This fixed shaft hangs a grapple from its eye plate while a hydraulic rotator turns round it, outdoors; it carries 68 kN, 16.3 kNm of bending just below its top from sideways knocks, and 1,460 Nm of twist. Heights in mm from the rotator's mounting face: eye plate at +175 (ten M16 on 92 radius); taper bearing, 95 bore, +107 to +130; 90 seal at +92; cam, 85 bore, +35 to +82, on two 22 x 14 x 45 keys, fed at +70 and +47; 80 seal at +26; taper bearing, 80 bore, +10 to -19; M75 x 2 nut, 18 high; 70 mm distributor with seals at -51, -83 and -115 and oil grooves at -67 and -99. At about +150 it takes the 320 bar supply (two G1/2 for the grooves, two G1/4 for the cam), two M20 x 1.5 relief cartridges and an M8 x 1 grease nipple; 150 are needed a year.

Bending governs. On the 95 mm seat, 16.3 kNm gives 194 MPa, or about 210 MPa with the oil ways taken out, so I choose 42CrMo4, quenched and tempered, with a 1.5 mm radius under the shoulder.

The head has to hold ports, cartridges and the screw circle, which makes it 228 mm across and 43 mm thick. Turned from bar, the blank would weigh 96 kg for a shaft of under 25 kg; an upset forging avoids that.

Seats step down from the head: 95, 90, 85, 80, thread 75, journal 70. The upper bearing, the 90 mm seal and the cam then slide on from below without scraping over another seat of their own size. Short cones lead the seals on. Seats are ground, and the seal tracks are hard chromed.

The two main oil ways are 14.5 mm drillings through the whole 300 mm length. They are drilled from both ends to meet in the middle, then plugged. Cross holes lead from them to the distributor's grooves.

CAD program (FreeCAD, mm):

```python
"""Spindle."""

from math import acos, atan2, cos, degrees, radians, sin
import FreeCAD as App
import Part
from FreeCAD import Vector

M8_FINE = (8, 1, 7)
M12_FINE = (12, 1.5, 10.5)
M16 = (16, 2, 14)
M16_FINE = (16, 1.5, 14.5)
M20_FINE = (20, 1.5, 18.5)
G14, G12 = (13.16, 1.337, 11.8), (20.96, 1.814, 19)  # G1/4 and G1/2 ports, ISO 228
PORT_THREAD = (15, 18)  # G1/4: depth of thread and of drill
GREASE_D, NIPPLE_SEAT_D = 5, 18
LEAD_D, LEAD_L = 3, 4  # cones of 20 degrees lead the seals on
EYE_SCREWS = 10
EYE_SCREW_R = 92
RING_Z = 25
COVER_Z = 92
HEAD_D, HEAD_Z, HEAD_TOP, PORT_Z = 228, 132, 175, 153
VALVE_SKEW, VALVE_REACH, NIPPLE_ANGLE, NIPPLE_Z = 10, 87, 216, 147  # each relief valve points at a motor way
CAVITY_L, VALVE_NOSE_D, GALLERY_MOUTH = 58, 14, (95, -54)  # the valve maker's cavity, and the drilling that joins the two
SPIGOT_H = 10
MOTOR_Z = RING_Z + SPIGOT_H
MOTOR_TOP = COVER_Z - SPIGOT_H
CAM_BORE = 85
CAM_PORTS = ((45, 70), (135, 47))
CAM_PORT_D = 8
KEY, KEY_SEAT, KEY_ANGLES = (22, 14, 45), 9, (0, 180)  # DIN 6885
KEY_SLOT = (KEY[2] + 0.04, KEY[0] + 0.04)
UPPER_BEARING = (95, 130, 23)
UPPER_BEARING_Z = 107
LOWER_BEARING = (80, 125, 29)
LOWER_BEARING_Z = 10
BEARING_EDGE = 1.5
BEARING_TIGHT = 0.04  # n6 on the spindle, P7 in the housing
NUT_Z, NUT_THREAD, NUT_H = LOWER_BEARING_Z - LOWER_BEARING[2], (75, 2), 18
COVER_TRACK_D = 90
JOURNAL_D = 70
SPINDLE_END = -125
OIL_WAYS = ((-67, 18), (-99, 198))
TINE_WAY_R, MOTOR_WAY_R, GREASE_WAY_R, PLUG_L = 22, 27, 60, 10
PLUG_COLLAR_DS = {M12_FINE: 17, M16_FINE: 21}
PLUG_COLLAR_H = 4.5


def polar(r, angle, centre=(0, 0)):
    return centre[0] + r * cos(radians(angle)), centre[1] + r * sin(radians(angle))


def half_section(*points):
    """The profile to revolve about Z, from (diameter, z) corners."""
    corners = [Vector(d / 2, 0, z) for d, z in points]
    return Part.Face(Part.makePolygon(corners + corners[:1]))


def groove(part, d0, d1, z, width):
    ring = half_section((d0, z - width / 2), (d1, z - width / 2), (d1, z + width / 2), (d0, z + width / 2)).revolve(Vector(), UP, 360)
    return part.cut(ring)


def hole(at, along, d, depth, thread=None, thread_l=0, seat=None, sink=None):
    """A drilled hole. thread: its size; seat: diameter of the spot face that ends at its mouth; sink: of its countersink."""
    return dict(at=Vector(at), along=Vector(along).normalize(), d=d, depth=depth, thread=thread, thread_l=thread_l, seat=seat, sink=sink)


def tapped(at, along, thread, thread_l, depth, seat=None):
    return hole(at, along, thread[2], depth, thread, thread_l, seat)


def plugged(at, along, thread, depth, seat=None):
    return tapped(at, along, thread, PLUG_L + 3, depth, seat)


def counterbored(at, along, thread, depth):
    """An oil way whose collar plug lies flush with the face."""
    return plugged(Vector(at) + Vector(along) * PLUG_COLLAR_H, along, thread, depth - PLUG_COLLAR_H, PLUG_COLLAR_DS[thread] + 1)


def drill(part, holes):
    """Cuts holes, each with its 118 degree point, into the part."""
    for h in holes:
        d, depth, along = h["d"], h["depth"], h["along"]
        wall = [(h["thread"][0], 0), (h["thread"][0], h["thread_l"]), (d, h["thread_l"])] if h["thread"] else [(d, 0)]
        if h["sink"]:
            wall = [(h["sink"], 0), (d, (h["sink"] - d) / 2)]
        mouth = [(0, -20), (h["seat"], -20), (h["seat"], 0)] if h["seat"] else [(0, -4), (wall[0][0], -4)]
        yaw, pitch = degrees(atan2(along.y, along.x)), degrees(acos(along.z))
        tool = half_section(*mouth, *wall, (d, depth), (0, depth + 0.3 * d)).revolve(Vector(), UP, 360)
        tool.Placement = App.Placement(h["at"], App.Rotation(yaw, pitch, 0))
        part = part.cut(tool)
    return part


def rims(part, z):
    circles = [e for e in part.Edges if isinstance(e.Curve, Part.Circle)]
    return sorted((e for e in circles if abs(e.Curve.Center.z - z) < 0.01), key=lambda e: e.Curve.Radius)


DOWN, UP = Vector(0, 0, -1), Vector(0, 0, 1)
EYE_SCREW_PLACES = [polar(EYE_SCREW_R, 90 + k * 360 / EYE_SCREWS) for k in range(EYE_SCREWS)]


def radial(r, angle, z):
    """Mouth and direction of a hole that points at the axis."""
    return (*polar(r, angle), z), (*polar(-1, angle), 0)


PORT_FACE, MOTOR_PORT_FACE, NIPPLE_FACE = HEAD_D / 2 - 3, HEAD_D / 2 - 6, HEAD_D / 2 - 2
TINE_WAYS = [(TINE_WAY_R, 0), (-TINE_WAY_R, 0)]
MOTOR_WAYS, VALVE_WAYS = [[polar(MOTOR_WAY_R, angle + half) for angle, _ in CAM_PORTS] for half in (0, 180)]
HALF_WAY = (HEAD_TOP - SPINDLE_END) / 2 + 2
VALVE_ANGLES = (270 - VALVE_SKEW, 270 + VALVE_SKEW)
VALVE_MOUTHS = [((*polar(VALVE_REACH, a, p), PORT_Z), (*polar(-1, a), 0)) for a, p in zip(VALVE_ANGLES, VALVE_WAYS)]
SPINDLE_HOLES = [
    *[tapped((*p, HEAD_TOP), DOWN, M16, 29, 33) for p in EYE_SCREW_PLACES],
    *[plugged((*p, z), way, M16_FINE, HALF_WAY) for p in TINE_WAYS for z, way in ((HEAD_TOP, DOWN), (SPINDLE_END, UP))],
    *[plugged((*p, HEAD_TOP), DOWN, M12_FINE, HEAD_TOP - z) for p, (_, z) in zip(MOTOR_WAYS + VALVE_WAYS, 2 * CAM_PORTS)],
    *[tapped(*radial(PORT_FACE, a, PORT_Z), G12, 17, 22, 30) for a in (0, 180)],
    *[hole(*radial(PORT_FACE, a, PORT_Z), 12, PORT_FACE - TINE_WAY_R) for a in (0, 180)],
    *[hole(*radial(JOURNAL_D / 2, a, z), 10, JOURNAL_D / 2 - TINE_WAY_R, sink=13) for a, (z, _) in zip((0, 180), OIL_WAYS)],
    *[tapped((x, MOTOR_PORT_FACE, PORT_Z), (0, -1, 0), G14, *PORT_THREAD, 24) for x, _ in MOTOR_WAYS],
    *[hole((x, MOTOR_PORT_FACE, PORT_Z), (0, -1, 0), 8, MOTOR_PORT_FACE - y) for x, y in MOTOR_WAYS],
    *[hole(*radial(CAM_BORE / 2, a, z), CAM_PORT_D, CAM_BORE + 1) for a, z in CAM_PORTS],
    # Oil that one relief valve lets go crosses the gallery, and passes the other's check into the second motor way
    *[h for mouth in VALVE_MOUTHS for h in (tapped(*mouth, M20_FINE, 16, CAVITY_L, 30), hole(*mouth, VALVE_NOSE_D, VALVE_REACH))],
    counterbored((*GALLERY_MOUTH, PORT_Z), (-1, 0, 0), M12_FINE, 120),
    tapped(*radial(NIPPLE_FACE, NIPPLE_ANGLE, NIPPLE_Z), M8_FINE, 9, NIPPLE_FACE - GREASE_WAY_R, NIPPLE_SEAT_D),
    plugged((*polar(GREASE_WAY_R, NIPPLE_ANGLE), HEAD_TOP), DOWN, M12_FINE, 16),
    hole((*polar(GREASE_WAY_R, NIPPLE_ANGLE), HEAD_TOP), DOWN, GREASE_D, HEAD_TOP - HEAD_Z + 1),
]
KEY_Z, NUT_THREAD_ZS = (MOTOR_Z + MOTOR_TOP) / 2, (NUT_Z - NUT_H - 3, NUT_Z + 3)
SPINDLE_SEATS = ((JOURNAL_D - 0.15, SPINDLE_END, NUT_THREAD_ZS[0]),  # diameter, from, to
                 (LOWER_BEARING[0] + BEARING_TIGHT, NUT_THREAD_ZS[1], MOTOR_Z + 0.5), (CAM_BORE - 0.04, MOTOR_Z + 0.5, MOTOR_TOP + 0.5),
                 (COVER_TRACK_D, MOTOR_TOP + 0.5, UPPER_BEARING_Z - LEAD_L),
                 (UPPER_BEARING[0] + BEARING_TIGHT, UPPER_BEARING_Z - LEAD_L, UPPER_BEARING_Z + UPPER_BEARING[2]))
SEAT_LINES = [[(d - LEAD_D * lead, start), (d, start + LEAD_L * lead), (d, end)] for (d, start, end), lead in zip(SPINDLE_SEATS, (1, 1, 0.25, 1, 1))]

thread_d, (thread_z, seat_z), shoulder_d, shoulder_z = NUT_THREAD[0], NUT_THREAD_ZS, UPPER_BEARING[0] + 12, SPINDLE_SEATS[-1][2]
journal, lower_seat, cam_seat, track, upper_seat = SEAT_LINES
spindle = half_section((0, SPINDLE_END), *journal, (thread_d, thread_z), (thread_d, seat_z), *lower_seat, *cam_seat, *track, *upper_seat,
                       (shoulder_d, shoulder_z), (shoulder_d + 6, HEAD_Z), (HEAD_D, HEAD_Z), (HEAD_D, HEAD_TOP), (0, HEAD_TOP)).revolve(Vector(), UP, 360)
spindle = spindle.makeChamfer(1.5, [rims(spindle, z)[-1] for z in (thread_z, HEAD_Z, HEAD_TOP)])
spindle = spindle.makeFillet(BEARING_EDGE, [rims(spindle, shoulder_z)[0]])
spindle = groove(spindle, thread_d - 3, thread_d + 1, seat_z - 2, 4)

key_r, key_y = KEY_SLOT[1] / 2, KEY_SEAT - CAM_BORE / 2
key_z0, key_z1 = KEY_Z - KEY_SLOT[0] / 2 + key_r, KEY_Z + KEY_SLOT[0] / 2 - key_r
key_outline = [
    Part.LineSegment(Vector(key_r, key_y, key_z0), Vector(key_r, key_y, key_z1)),
    Part.Arc(Vector(key_r, key_y, key_z1), Vector(0, key_y, key_z1 + key_r), Vector(-key_r, key_y, key_z1)),
    Part.LineSegment(Vector(-key_r, key_y, key_z1), Vector(-key_r, key_y, key_z0)),
    Part.Arc(Vector(-key_r, key_y, key_z0), Vector(0, key_y, key_z0 - key_r), Vector(key_r, key_y, key_z0)),
]
key_slot = Part.Face(Part.Wire([line.toShape() for line in key_outline])).extrude(Vector(0, -KEY[1], 0))
for angle in KEY_ANGLES:
    spindle = spindle.cut(key_slot.rotated(Vector(), UP, angle))

result = drill(spindle, SPINDLE_HOLES).removeSplitter()
Part.show(result)
```
